Job: keep a palletizing robot's gripper level. This link runs above the forearm, from a triangular plate at the elbow to a horn on the wrist.

The pin axes are parallel and 1,200 mm apart. Each pin carries two opposed taper bearings, 40 x 68 x 19, and a 45 x 62 x 8 lip seal on the side where it enters. The rear pin enters from the left and the front one from the right. Plate and horn leave 70 mm between their faces, and the link must run clear of both. A cap, 108 across, closes each eye on its open side, with six M5 screws on a 92 mm circle. Its 9.2 mm deep spigot presses on the outer bearing through a 0.8 mm shim, which is peeled to set the preload.

The force along the link is 8 kN at rest, and about 14 kN when moving. Any stretch tilts the load, on a lever as short as 111 mm. Users clamp hoses here. Yearly need: 200, for dry halls.

Stretch matters more than strength here. The beam is 72 x 46 mm with panels 13 mm deep sunk into both sides, which leaves about 2,220 mm². At 14 kN that is only 6 MPa. At 8 kN the link stretches about 0.025 mm, which tilts the load by 0.013°.

I cast it in sand in ductile iron. Eyes, beam and panels then come from one simple pattern, parted through the middle, and little is left to mill.

The eyes are 64 wide, which leaves 3 mm on each side, and 114 across, enough for the 108 cap and its screws. Each is bored from the cap's side: 68 wide and 48 deep for the cap's spigot, the shim and both bearings, then 62 for the seal. As the pins enter from opposite sides, the two eyes are bored from opposite sides too.

Two pads with M6 threads take the hose clamps.

The part in FreeCAD (millimetres):

```python
"""Upper link."""

import math

import FreeCAD as App
import Part
from FreeCAD import Vector


def polar(radius, angle, about=(0, 0)):
    return about[0] + radius * math.cos(math.radians(angle)), about[1] + radius * math.sin(math.radians(angle))


def side(at, y, way):
    """A place at (x, z) on a face that looks left (way 1) or right (way -1)."""
    return App.Placement(Vector(at[0], y, at[1]), App.Rotation(Vector(1, 0, 0), -90 * way))


AXIS = (0, 0)
BOTH = (1, -1)
FOREARM_LENGTH = 1200
M = {5: (0.8, 4.2), 6: (1, 5)}  # pitch and tapping drill, ISO 261
BEARING_OD, BEARING_WIDTH = 68, 19  # 32008, ISO 355
STOCK = 3  # left on cast faces for machining
DRAFT = 2
BREAK = 1  # chamfer round a casting's milled face
LEAD = 0.8  # lead-in chamfers
POINT = math.tan(math.radians(31))  # a drill's 118 degree point


def turned(profile, place):
    """A solid about the z of a place from its half section (radius, z)."""
    points = [Vector(r, 0, z) for r, z in profile]
    solid = Part.Face(Part.makePolygon(points + points[:1])).revolve(Vector(0, 0, 0), Vector(0, 0, 1), 360)
    return solid.transformed(place.toMatrix())


def drilled(place, d, depth):
    return turned([(0, 1), (d / 2, 1), (d / 2, -depth), (0, -depth - POINT * d / 2)], place)


def tapped(place, size, depth):
    pitch, drill = M[size]
    major, core, deep = size / 2, drill / 2, depth + 3 * pitch
    return turned([(0, 1), (major, 1), (major, -depth), (core, -depth), (core, -deep), (0, -deep - POINT * core)], place)


def wrap(circles, y, inset=0):
    """An outline drawn at y round circles (x, z, radius); a negative radius is a hollow."""
    circles = [(x, z, radius - inset) for x, z, radius in circles]
    following = circles[1:] + circles[:1]
    ways = [math.atan2(b[1] - a[1], b[0] - a[0]) + math.asin((a[2] - b[2]) / math.dist(a[:2], b[:2]))
            for a, b in zip(circles, following)]

    def touch(circle, way):
        return Vector(circle[0] + circle[2] * math.sin(way), y, circle[1] - circle[2] * math.cos(way))

    edges = []
    for k, circle in enumerate(circles):
        sweep = (ways[k] - ways[k - 1]) % math.copysign(math.tau, circle[2])
        edges.append(Part.Arc(*[touch(circle, ways[k - 1] + sweep * part) for part in (0, 0.5, 1)]).toShape())
        edges.append(Part.LineSegment(touch(circle, ways[k]), touch(following[k], ways[k])).toShape())
    return Part.Wire(edges)


def drafted(circles, y, depth, edge, angle=DRAFT):
    """A side view that narrows from y over a depth (+ to the left), its far edge rounded."""
    far = y + depth
    inset = abs(depth) * math.tan(math.radians(angle))
    solid = Part.makeLoft([wrap(circles, y), wrap(circles, far, inset)], True, True)
    if not edge:
        return solid
    return solid.makeFillet(edge, [e for e in solid.Edges if all(abs(v.Y - far) < 0.01 for v in e.Vertexes)])


CAP_SPIGOT, CAP_SCREW, CAP_COUNT, CAP_CIRCLE, CAP_SCREW_LENGTH = 10, 5, 6, 92, 16
EYE_HALF, EYE_RADIUS = 32, 57  # levelling links and triangle

NOSE = (FOREARM_LENGTH, 0)
UPPER_LINK_SIDE = ((*AXIS, 53), (230, -1036, -1000), (970, -1036, -1000), (*NOSE, 53), (970, 1036, -1000), (230, 1036, -1000))
UPPER_LINK_POCKETS = (((100, 0, 21), (350, 0, 21)), ((430, 0, 21), (770, 0, 21)), ((850, 0, 21), (1100, 0, 21)))
UPPER_LINK_HALF = 23
UPPER_LINK_PADS = (390, 810)
UPPER_EYES = [side(AXIS, -EYE_HALF, -1), side(NOSE, EYE_HALF, 1)]
LINK_SEAL = (45, 62, 8)


def cast_eye(at):
    """Half of a round eye, its face chamfered deeper than its stock, so that milling leaves no square edge."""
    height = EYE_HALF + STOCK
    far_radius = EYE_RADIUS - height * math.tan(math.radians(DRAFT))
    eye = Part.makeCone(EYE_RADIUS, far_radius, height, Vector(at[0], 0, at[1]), Vector(0, -1, 0))
    return eye.makeChamfer(STOCK + BREAK, [e for e in eye.Edges if abs(e.CenterOfMass.y + height) < 0.01])


def upper_link_casting():
    """A flat link, alike on both sides of its parting but for the hose pads: a beam, round eyes and sunk panels."""
    half = drafted(UPPER_LINK_SIDE, 0, -UPPER_LINK_HALF, 6)
    half = half.fuse([cast_eye(at) for at in (AXIS, NOSE)])
    half = half.cut([drafted(pocket, -UPPER_LINK_HALF - 1, 14, 5, 6) for pocket in UPPER_LINK_POCKETS])
    casting = half.fuse(half.mirror(Vector(0, 0, 0), Vector(0, 1, 0)))
    pads = [drafted(((x, -18, 11), (x, 18, 11)), UPPER_LINK_HALF - 1, 4, 0, 20) for x in UPPER_LINK_PADS]
    return casting.fuse(pads).removeSplitter()


def eye_bore(place):
    """The bore for two opposed bearings and a lip seal, from the cap's side."""
    bearing, seal = BEARING_OD / 2, LINK_SEAL[1] / 2
    deep = CAP_SPIGOT + 2 * BEARING_WIDTH
    return turned([(0, 1), (bearing + LEAD, 1), (bearing + LEAD, 0), (bearing, -LEAD), (bearing, -deep),
                   (seal, -deep), (seal, -2 * EYE_HALF - 1), (0, -2 * EYE_HALF - 1)], place)


def cap_threads(place):
    holes = []
    for k in range(CAP_COUNT):
        x, y = polar(CAP_CIRCLE / 2, (180 + 360 * k) / CAP_COUNT)
        holes.append(tapped(place * App.Placement(Vector(x, y, 0), App.Rotation()), CAP_SCREW, CAP_SCREW_LENGTH))
    return holes


def eye_tooling(at):
    """A hole by which a casting is screwed to the machine's table, sunk under both milled faces"""
    through = Part.makeCylinder(4.5, 2 * EYE_HALF, Vector(at[0], -EYE_HALF, at[1]), Vector(0, 1, 0))
    return [through] + [drilled(side(at, way * EYE_HALF, way), 16, 8) for way in BOTH]


spots = [Part.makeCylinder(60, STOCK + 1, Vector(at[0], way * EYE_HALF, at[1]), Vector(0, way, 0))
         for at in (AXIS, NOSE) for way in BOTH]
bores = [eye_bore(place) for place in UPPER_EYES]
holes = [hole for place in UPPER_EYES for hole in cap_threads(place)]
holes += [tapped(side((x, z), UPPER_LINK_HALF + 3, 1), 6, 12) for x in UPPER_LINK_PADS for z in (-18, 18)]
holes += eye_tooling(polar(45, 60, AXIS)) + eye_tooling(polar(45, 240, NOSE))

link = upper_link_casting().cut(spots).cut(bores).cut(holes)

result = link.removeSplitter()
Part.show(result)
```
